A valve manifold's 24 V wiring housing closes against an upright adapter plate. This seal keeps cabinet dust out of the joint; there is no air pressure behind it.

- The joint face is 58.6 x 35.6 mm. Measure u to the right and v up from its lower left corner, seen from the plate side.
- The plate's groove is 1.1 mm wide and 1.2 mm deep. Its centre line is a rectangle, u 1.5 to 57.1 and v 1.5 to 34.1.
- To pass inside the screws, the line cuts a 7 mm square out of every corner but the lower right, and steps in 7 mm on the right from v = 10.2 to 17.8.
- The housing's flat face reaches 0.8 mm inside that line.
- The plastic faces meet hard, pulled together by four 2.9 mm tapping screws up to 50 mm apart.
- The seal must stay in the groove unaided until the housing is on.
- Dry air, -10 to 50 °C; 20,000 a year.

The groove fixes the path, so what remains to choose is the section and how it stays put. I mould it in nitrile of about 50 Shore A, since 20,000 a year carries a tool and a cut sheet could not give a tapered section.

The bead is 1.5 mm high. With the faces shut it has 1.2 mm, a squeeze of 0.3/1.5 = 20%. It is 0.85 mm wide for half its height, then narrows to a 0.25 mm crest on the groove's floor. The crest yields easily, which matters because plastic parts could bow between screws 50 mm apart. The plain bead's section is 1.05 mm² in a groove of 1.32 mm², or 80%, so the rubber has somewhere to go.

The bead alone is loose by 0.25 mm and could fall out of an upright plate. A 1.3 mm round nib midway along each of the 14 sides wedges in the 1.1 mm groove. The nibs are half the bead's height. The tool parts at that level too, which keeps flash off both sealing faces.

The part in FreeCAD (millimetres):

```python
"""Housing gasket.

x is u + 20 and y is v + 20; z runs from the housing's face toward the groove's floor, where the crest lies.
"""

import math

import FreeCAD as App
import Part
from FreeCAD import Vector

EDGE_R = 0.4
CORE_R = 0.6
LAND = 1.5
SEAL_W = 0.85
SEAL_H = 1.5
SEAL_CREST = 0.25
NIB_D = 1.3
BOX_Y = (20, 78.6)
BOX_Z = (20, 55.6)
BOX_INSET = 4.7
BOSS = 3.8
RAISED_Z = 34


def box_loop():
    """The housing seal's centre line, which passes inside the four screws."""
    (y0, y1), (z0, z1), n = BOX_Y, BOX_Z, BOX_INSET + BOSS
    return [(y0 + n, z0 + LAND), (y1 - LAND, z0 + LAND), (y1 - LAND, RAISED_Z - BOSS), (y1 - n, RAISED_Z - BOSS),
            (y1 - n, RAISED_Z + BOSS), (y1 - LAND, RAISED_Z + BOSS), (y1 - LAND, z1 - n), (y1 - n, z1 - n),
            (y1 - n, z1 - LAND), (y0 + n, z1 - LAND), (y0 + n, z1 - n), (y0 + LAND, z1 - n),
            (y0 + LAND, z0 + n), (y0 + n, z0 + n)]


def outline(points, inset=0, radius=CORE_R, height=0, lean=0):
    """A square-cornered loop, inset and rounded, then moved inwards by lean about the same corner centres."""
    corners = [Vector(y, z, height) for y, z in points]
    arcs = []
    for i, corner in enumerate(corners):
        u = (corner - corners[i - 1]).normalize()
        v = (corners[(i + 1) % len(corners)] - corner).normalize()
        turn = 1 if u.cross(v).z > 0 else -1
        inward = v - u
        r = radius - turn * lean
        tip = corner + inward * (turn * (inset + lean))
        arcs.append((tip - u * r, tip + inward * (r * (1 - math.sqrt(0.5))), tip + v * r))
    edges = []
    for arc, following in zip(arcs, arcs[1:] + arcs[:1]):
        edges.append(Part.Arc(*arc).toShape())
        edges.append(Part.LineSegment(arc[2], following[0]).toShape())
    return Part.Wire(edges)


def bead(loop, width, crest, height):
    """A seal along a closed centre line, upright to half its height and then tapered to its crest."""
    lean = (width - crest) / 2
    solids = []
    for inset, radius, slope in ((-width / 2, EDGE_R, lean), (width / 2, CORE_R, -lean)):
        foot = Part.Face(outline(loop, inset, radius)).extrude(Vector(0, 0, height / 2))
        taper = Part.makeLoft([outline(loop, inset, radius, height / 2),
                               outline(loop, inset, radius, height, slope)], True, True)
        solids.append((foot, taper))
    (outer_foot, outer_taper), (inner_foot, inner_taper) = solids
    return outer_foot.cut(inner_foot).fuse(outer_taper.cut(inner_taper))


def mid_sides(loop):
    return [((y0 + y1) / 2, (z0 + z1) / 2) for (y0, z0), (y1, z1) in zip(loop, loop[1:] + loop[:1])]


nibs = []
for i, (y, z) in enumerate(mid_sides(box_loop())):
    nib = Part.makeCylinder(NIB_D / 2, SEAL_H / 2, Vector(y, z, 0))
    # the sides turn by 90 degrees each time; this keeps the cylinder's seam inside the bead
    nib.rotate(Vector(y, z, 0), Vector(0, 0, 1), 90 * i)
    nibs.append(nib)

seal = bead(box_loop(), SEAL_W, SEAL_CREST, SEAL_H).multiFuse(nibs).removeSplitter()

result = seal
Part.show(result)
```
